Four of these hang a 0.8 kg sample carrier under a drone and keep rotor vibration from it; 12,000 are needed a year, for 0 to 40 °C. Each joins two level plates, 2 mm thick and 27 mm apart face to face, through a 9 mm hole in each, and has to go in by hand. A 4 mm safety pin runs down the common axis: it must be held at the top and left free to slide at the bottom.

Each damper carries 0.8 x 9.81 / 4 = 2 N, in tension. Silicone stays soft over the whole temperature range, so the isolation changes little between a cold morning and a hot roof.

The body is 27 mm long and about 17 mm across, with ribs and waists like a bellows. The waists let it stretch and lean more easily than a plain cylinder of that width.

At each end a 9 mm neck fills the plate's hole, and a 12 mm button holds behind it. The button tapers to 8 mm, so it can be pushed through.

The bore tapers too: about 3.8 mm at the top, where it grips the pin, and 4.5 mm at the bottom, where the pin slides. The same taper lets the core pin draw out of the mould, which parts along the axis. How well it isolates has to be tested.

The model, in CadQuery:

```python
"""Damper. A ribbed bellows with a button at each end; its origin lies in its middle."""

import math
import cadquery as cq

PLATE_T = 2
DAMPER_D = 17
DAMPER_LENGTH = 27
DAMPER_NECK = 9
DAMPER_END = DAMPER_LENGTH / 2 + PLATE_T + 4
SAFETY_PIN = 4


def damper_bore():
    """It grips the safety pin at the top, and slides on it below."""
    start, length = -40, DAMPER_END + 0.5 + 40
    radius = (SAFETY_PIN + 0.9) / 2
    return cq.Workplane(obj=cq.Solid.makeCone(
        radius, radius - length * math.tan(math.radians(0.55)), length, cq.Vector(0, 0, start)))


r, neck, end = DAMPER_D / 2, DAMPER_NECK / 2, DAMPER_LENGTH / 2
half = [(r - 1.8, 0), (r + 0.5, end * 0.24), (r - 1.8, end * 0.48), (r + 0.3, end * 0.72), (r - 1, end), (neck, end), (neck, end + PLATE_T),
        (neck + 1.5, end + PLATE_T), (neck + 1.5, end + PLATE_T + 1.2), (neck - 0.5, DAMPER_END), (0, DAMPER_END)]
points = half + [(u, -v) for u, v in half[::-1]]

ridges = cq.selectors.BoxSelector((r + 0.1, -end, -1), (r + 1, end, 1))
valleys = cq.selectors.BoxSelector((r - 1.9, -end, -1), (r - 1.7, end, 1))
profile = (
    cq.Sketch()
    .polygon(points)
    .vertices(ridges).fillet(1.6)
    .reset()
    .vertices(valleys).fillet(0.6)
    .reset()
)

damper = (
    cq.Workplane("XZ")
    .placeSketch(profile)
    .revolve(360, (0, 0, 0), (0, 1, 0))
    .cut(damper_bore())
)

result = damper
```
